This is the upright of a small indoor display stand, 400 a year. It joins a flat, painted aluminium base to a cross bar that carries the exhibits. With the base's top face as zero, the bar offers a flat-bottomed round seat, 16.5 mm across and 4 mm deep, whose floor is at 48 mm. An M8 screw comes up through the base, passes through your part and threads into the bar. It is tightened to 23 N m, about 14 kN.

The exhibits weigh 1.6 kg, with their centre 100 mm to one side, so the joints see about 1.6 N m. The stand is to be black throughout.

The length is set by the two faces, 48 mm. The rest is a simple turned piece of 6061-T6, powder coated black.

The top is 16 mm across, which leaves 0.25 mm all round in the seat for the coating. Round the 8.5 mm screw hole its end face carries 14 kN on about 144 mm², near 100 MPa. That joint would open at about 37 N m, far above the 1.6 N m load.

The base is painted, so I spread the foot to 25 mm. That lowers the pressure there to about 33 MPa. The foot is 7 mm high and runs into the 16 mm shank over a 6 mm cone, which a lathe tool cuts in the same pass.

CAD program (CadQuery, mm):

```python
"""Stand post."""

import cadquery as cq

CLEAR = {6: 6.6, 8: 8.5, 10: 10.5}  # clearance holes
BASE_H = 28
STAND_THREAD = 8
EYE_HEIGHT = 82
BAR_SEAT = 6
POST_D, POST_FOOT_D, POST_FOOT_H, POST_CONE = 16, 25, 7, 6
POST_L = EYE_HEIGHT - BAR_SEAT - BASE_H

post = (
    cq.Workplane("XZ")
    .polyline([
        (0, 0),
        (POST_FOOT_D / 2, 0),
        (POST_FOOT_D / 2, POST_FOOT_H),
        (POST_D / 2, POST_FOOT_H + POST_CONE),
        (POST_D / 2, POST_L),
        (0, POST_L),
    ])
    .close()
    .revolve(360, (0, 0, 0), (0, 1, 0))
    .cut(cq.Workplane("XY").circle(CLEAR[STAND_THREAD] / 2).extrude(POST_L))
)

result = post
```
